This gear turns the hollow shaft that rolls a painting robot's wrist, with 60 N·m rated and 120 N·m peak, driven by a 28-tooth pinion of module 1.5 and 12 mm face at 63 mm centre distance. Taking the gear's rear face as zero, the pinion's teeth span −1 to 11 mm, the shaft's 45 mm journal, ground 0.01 mm over size, starts at 9 mm with a 6 × 4 × 28 key, and the inner ring of a 45 × 68 × 12 bearing stands at 42 mm. A bearing 40 × 52 × 7 on a neighbouring shaft must be supported inside the gear at its rear face with a little end float, all of it runs in grease, the gear is fitted inside the elbow where no press reaches, and 200 a year are needed.

A 2:1 ratio at 63 mm centres gives 56 teeth, 87 mm over the tips. The face is 10 mm, inside the pinion's 12 mm. At peak the pinion's hard teeth press with 120/0.042 = 2,860 N, so this gear is case-hardened 16MnCr5 too, hobbed and ground. Each tooth is thinned by 0.03 mm.

The hub runs on to 42 mm for a long seat on the shaft. Its bore is 44.98 mm, which makes a 0.03 mm press. Warmed to 130 °C it opens by about 0.057 mm and slides on by hand. The keyway backs up the press.

At the rear a 52 mm seat, 7.5 mm deep, takes the neighbour's bearing and leaves it 0.5 mm of float.

The hub is 62 mm across. Its last 2 mm step down to 52 mm, so that it bears on the next bearing's inner ring alone.

The part in build123d (millimetres):

```python
"""Roll gear."""

import math
from collections import namedtuple
from itertools import accumulate
from build123d import *

Z = Vector(0, 0, 1)
LEAD_IN = 0.5  # chamfer of seats and shaft ends
PRESS = 0.03  # a journal is so much over the gear that is pressed on
K5 = 0.01
TIGHT = PRESS - K5  # so a gear's bore is so much under its size; a pressed ring's seat too
FLOAT = 0.5  # end room of a bearing that slides in its seat
BACKLASH, ROLL_BACKLASH = 0.05, 0.03  # off each tooth; only the roll pair's play reaches the tool undivided


def polar(radius, angle):
    return radius * math.cos(math.radians(angle)), radius * math.sin(math.radians(angle))


def spaced(count, first=0):
    return [first + 360 * k / count for k in range(count)]


Key = namedtuple("Key", "w h length sunk")  # DIN 6885; the low ones to part 3
KEY_ROLL = Key(6, 4, 28, 2.5)
Bearing = namedtuple("Bearing", "d od b")
B6808 = Bearing(40, 52, 7)
TUBE_M = 1.5
TUBE_GEAR_Z = 56
TUBE_GEAR_B = 10
ROLL_GEAR_L = 42
ROLL_TUBE = (48, 38, 45)
Turned = namedtuple("Turned", "outside inside grooves", defaults=((), ()))


def tip(module, teeth):
    return module * (teeth + 2)


TUBE_TIP = tip(TUBE_M, TUBE_GEAR_Z)
ROLL_GEAR = Turned([(TUBE_TIP, TUBE_GEAR_B), (62, ROLL_GEAR_L - TUBE_GEAR_B - 2), (52, 2)], [(B6808.od, B6808.b + FLOAT), (ROLL_TUBE[2] - TIGHT, ROLL_GEAR_L - B6808.b - FLOAT)])  # warmed to 130 C, it slides on by hand


def outline(corners):
    """A face from corners (x, y) or (x, y, radius)."""
    runs = []
    for before, corner, after in zip([corners[-1], *corners], corners, [*corners[1:], corners[0]]):
        at, radius = Vector(corner[:2]), corner[2] if len(corner) > 2 else 0
        back, on = (Vector(before[:2]) - at).normalized(), (Vector(after[:2]) - at).normalized()
        half = math.radians(back.get_angle(on)) / 2
        reach, sag = radius / math.tan(half), radius / math.sin(half) - radius
        runs.append([at + back * reach, at + (back + on).normalized() * sag, at + on * reach] if radius else [at])
    edges = []
    for run, following in zip(runs, [*runs[1:], runs[0]]):
        if len(run) == 3:
            edges.append(Edge.make_three_point_arc(*run))
        if (following[0] - run[-1]).length > 1e-6:
            edges.append(Edge.make_line(run[-1], following[0]))
    face = Face(Wire(edges))
    return face if face.normal_at().Z > 0 else -face


def oblong(x0, x1, y0, y1, radius=0):
    return outline([(x0, y0, radius), (x1, y0, radius), (x1, y1, radius), (x0, y1, radius)])


def flank(steps, outward):
    """Corners (radius, z) along a turned outside (1) or bore (-1), with a chamfer on each edge that stands out."""
    ends = [0, *accumulate(length for _, length in steps)]
    radii = [-outward * math.inf, *(d / 2 for d, _ in steps), -outward * math.inf]
    corners = []
    for k in range(len(steps)):
        r, small = radii[k + 1], LEAD_IN if steps[k][1] > 1.5 else 0
        first, last = (small if r and outward * (r - other) > LEAD_IN else 0 for other in (radii[k], radii[k + 2]))
        corners += [(r - outward * first, ends[k]), (r, ends[k] + first)] if first else [(r, ends[k])]
        corners += [(r, ends[k + 1] - last), (r - outward * last, ends[k + 1])] if last else [(r, ends[k + 1])]
    return corners


def turn(piece):
    """Revolves a turned piece into the part being built."""
    outside = flank(piece.outside, 1)
    inside = flank(piece.inside, -1) if piece.inside else [(0, 0), (0, outside[-1][1])]
    revolve(Plane.XZ * outline(outside + inside[::-1]), Axis.Z)
    for d, z, width in piece.grooves:
        revolve(Plane.XZ * oblong(d / 2, d / 2 + 3, z, z + width), Axis.Z, mode=Mode.SUBTRACT)


def keyway_top(bore, key):
    return bore / 2 + key.h - key.sunk + 0.2


def keyway(bore, key, z0, z1):
    """Broaches a hub toward +x."""
    extrude(Pos(0, 0, z0) * oblong(0, keyway_top(bore, key), -key.w / 2, key.w / 2), amount=z1 - z0, mode=Mode.SUBTRACT)


def half_tooth(module, teeth, radius, backlash=BACKLASH):
    """Half the angle of a 20 degree involute tooth at that radius."""
    involute = lambda a: math.tan(a) - a
    pitch, pressure = module * teeth / 2, math.radians(20)
    return math.degrees((math.pi * module / 2 - backlash) / (2 * pitch) + involute(pressure) - involute(math.acos(min(pitch * math.cos(pressure) / radius, 1))))


def hob(module, teeth, z0, z1, backlash=BACKLASH):
    """Cuts spur teeth into the blank being built, with a tooth on +x."""
    pitch = module * teeth / 2
    root, foot, top = pitch - 1.25 * module, pitch - 0.85 * module, pitch + 1.1 * module
    edges = []
    for middle in spaced(teeth):
        at = lambda radius, side, more=0: Vector(*polar(radius, middle + side * (half_tooth(module, teeth, radius, backlash) + more)), z0)
        low = [at(root, side, math.degrees(0.22 * module / root)) for side in (-1, 1)]
        edges += [Edge.make_line(at(top, -1), at(top, 1)), Edge.make_line(low[1], low[0].rotate(Axis.Z, 360 / teeth))]
        for side, end in zip((-1, 1), low):
            hollow = Z.cross(at(foot, side) - end).normalized() * (-side * 0.045 * module)
            edges += [Edge.make_three_point_arc(end, (end + at(foot, side)) / 2 + hollow, at(foot, side)), Edge.make_three_point_arc(at(foot, side), at(pitch, side), at(top, side))]
    extrude(Face(Wire.make_circle(top + module, Plane.XY.offset(z0)), [Wire(edges)]), amount=z1 - z0, dir=Z, mode=Mode.SUBTRACT)


def toothed(blank, module, teeth):
    """Where a blank's teeth begin and end."""
    k = [d for d, _ in blank.outside].index(tip(module, teeth))
    start = sum(length for _, length in blank.outside[:k])
    return start, start + blank.outside[k][1]


blank = ROLL_GEAR
module = TUBE_M
teeth = TUBE_GEAR_Z
key = KEY_ROLL
backlash = ROLL_BACKLASH

with BuildPart() as gear:
    turn(blank)
    keyway(min(d for d, _ in blank.inside), key, 0, sum(length for _, length in blank.inside))
    hob(module, teeth, *toothed(blank, module, teeth), backlash)

result = gear.part
```
